- Closes the top of the U-shaped sheet skirt round a robot's rear end, so that nothing falls in.
- Datum: middle of the skirt's inner rear face, y forward.
- Skirt: 1.2 mm steel, 697.6 mm wide inside, corners of 8 mm radius, legs ending at y = 292.8.
- The legs must still spring sideways by some 3 mm beyond y = 100, to suit the chassis.
- A battery stands up through the lid's plane: 300 mm wide, centred, from y = 73.8 forward.
- Skirt and lid come off together to the rear, with the battery in place.
- A scanner hangs 2 mm above the lid's top in the right rear corner: 50 mm across, its middle at x = 322.8, y = 26.
- No load but a dropped tool. Indoors; 1 a year.

The lid is welded to the skirt, so it is the same sheet: DC01 steel 1.2 mm thick, laser cut flat and coated with the skirt afterwards. A stiffening edge folded up along the front would strike the scanner when the skirt is drawn off, so there is none.

For its first 100 mm the lid fills the skirt's full 697.6 mm, with 8 mm corners, and is welded only there. Further forward it is 3 mm narrower on each side. The legs can spring in that gap. It also ends 3 mm short of them.

The battery needs an opening 306 mm wide, which gives 3 mm on each side and 2 mm behind. The opening runs out through the front edge, because a closed window would catch the battery when the skirt is drawn off to the rear. What remains is a U, with a 72 mm strip at the back and two arms of 193 mm.

The part in CadQuery (millimetres):

```python
"""Rear skirt lid."""

import cadquery as cq

WIDTH = 700
LENGTH = 1050
SKIN_T, SKIN_R = 1.2, 8  # thickness and inner corner radius of the skirt
SEAM_Y = 230
SEAM = 2
INNER_X, INNER_Y = WIDTH / 2 - SKIN_T, LENGTH / 2 - SKIN_T
SKIN_GAP = 3
LID_WELDED = 100
BATTERY = dict(wide=300, deep=235, rear_y=-450)  # rear_y is counted from the robot's middle
round_battery = True

lid = (
    cq.Workplane("XY")
    .box(2 * INNER_X, LID_WELDED, SKIN_T, centered=(True, False, False))
    .union(
        cq.Workplane("XY").box(
            2 * (INNER_X - SKIN_GAP),
            INNER_Y - SEAM_Y - SEAM / 2 - SKIN_GAP,
            SKIN_T,
            centered=(True, False, False),
        )
    )
    .edges("|Z")
    .edges("<Y")
    .fillet(SKIN_R)
)
if round_battery:
    lid = lid.cut(
        cq.Workplane("XY")
        .box(BATTERY["wide"] + 6, 2 * BATTERY["deep"], SKIN_T, centered=(True, False, False))
        .edges("|Z")
        .fillet(2)
        .translate((0, INNER_Y + BATTERY["rear_y"] - 2, 0))
    )

result = lid
```
